We need the link between the clevis and the small piston that senses stroke. Take the piston's 4 mm dowel as datum.

The dowel crosses a slot, 5.3 by 10.5 mm, that runs right through the piston; the piston's outer face is 4.5 mm beyond the dowel. A snap ring with a 14.4 mm opening lies just outside. At the far end a 6.3 mm pin, parallel to the dowel and 79.7 mm from it, sits in a fork with a 17.5 mm gap. In use the link leans 9 to 10° to the piston's axis, along the slot's long side.

A rubber boot seals on it. The boot's neck is 3.8 mm wide, centred at 46, with a relaxed bore of 6.8 mm, and must not slip along. From 32 to 40 its fold needs a shank no thicker than 8.6 mm. Pull and push reach 950 N. Road salt outside. 60,000 a year.

The slot decides the inner end: a tongue 5 mm thick that runs to 9 mm past the dowel, so its shoulders stay outside the piston even though the link leans. The shank there is 8.5 mm in diameter, which leaves 1 mm on each side of the slot for the lean and also suits the boot's fold.

Past the fold it thickens to 10.5 mm. That gives the boot's neck a groove 4 mm wide and 1.5 mm deep to sit in, and leaves 2 mm of steel on each side of the 6.5 mm outer hole.

The weakest section is at the 4.1 mm dowel hole, with about 19 mm² left: 950 N makes 50 MPa. Plain C45 is ample.

It is cold formed from wire, the groove turned and the tongue milled. Both holes are drilled in one jig, because their spacing sets the piston's rest position. Blackening would not do as the finish: road salt soon rusts through it, at the boot's groove and in the outer hole. The link is plated with zinc-nickel instead, 8 to 12 µm thick, and passivated. That narrows the holes by 0.024 mm at most, so the dowel and the pin still go in freely.

The part in FreeCAD (millimetres):

```python
"""Rod."""

from math import cos, radians, sin
import FreeCAD as App
import Part
from FreeCAD import Vector

ARM_LENGTH = 152.4
ARM_ANGLE = 182.7
WORM_Y = 40
FLOOR_X = -28
PISTON_SEAT = 28
ROLLER_AT = 10
ROLLER_D = 4
CLEVIS_ANGLE = 77.5
PIN_SPACING = 35
SMALL_HOLE = 6.5
ROD_D, ROD_SLIM, ROD_SHOULDER, ROD_PAST = 10.5, 8.5, 42.5, 7
TONGUE_T, TONGUE_L, TONGUE_PAST, ROD_GROOVE_D, ROD_GROOVE = 5, 9, 5, 7.5, (44, 48)


def polar(r, angle):
    return Vector(r * cos(radians(angle)), r * sin(radians(angle)), 0)


LARGE_PIN = polar(ARM_LENGTH, ARM_ANGLE)
SMALL_PIN, ROLLER = LARGE_PIN + polar(PIN_SPACING, CLEVIS_ANGLE), Vector(FLOOR_X - PISTON_SEAT - ROLLER_AT, WORM_Y, 0)
ROD_L = (SMALL_PIN - ROLLER).Length


def rod_profile():
    slim, r, end = ROD_SLIM / 2, ROD_D / 2, ROD_L + ROD_PAST
    groove_r, (groove_start, groove_end) = ROD_GROOVE_D / 2, ROD_GROOVE
    return [
        (0, -TONGUE_PAST),
        (slim - 1.5, -TONGUE_PAST),
        (slim, 1.5 - TONGUE_PAST),
        (slim, ROD_SHOULDER - 2),
        (r, ROD_SHOULDER),
        (r, groove_start),
        (groove_r, groove_start),
        (groove_r, groove_end),
        (r, groove_end),
        (r, end - 1),
        (r - 1, end),
        (0, end),
    ]


points = [Vector(x, 0, z) for x, z in rod_profile()]
profile = Part.Face(Part.makePolygon(points + points[:1]))
rod = profile.revolve(Vector(0, 0, 0), Vector(0, 0, 1), 360)

for side in (1, -1):
    y = side * (TONGUE_T + ROD_D) / 2
    tongue_side = Part.makeBox(ROD_D, ROD_D, ROD_L, Vector(-ROD_D / 2, y - ROD_D / 2, TONGUE_L - ROD_L))
    rod = rod.cut(tongue_side)

for z, d in ((0, ROLLER_D + 0.1), (ROD_L, SMALL_HOLE)):
    for side in (1, -1):
        rod = rod.cut(Part.makeCylinder(d / 2, ROD_D, Vector(0, 0, z), Vector(0, side, 0)))

result = rod
Part.show(result)
```
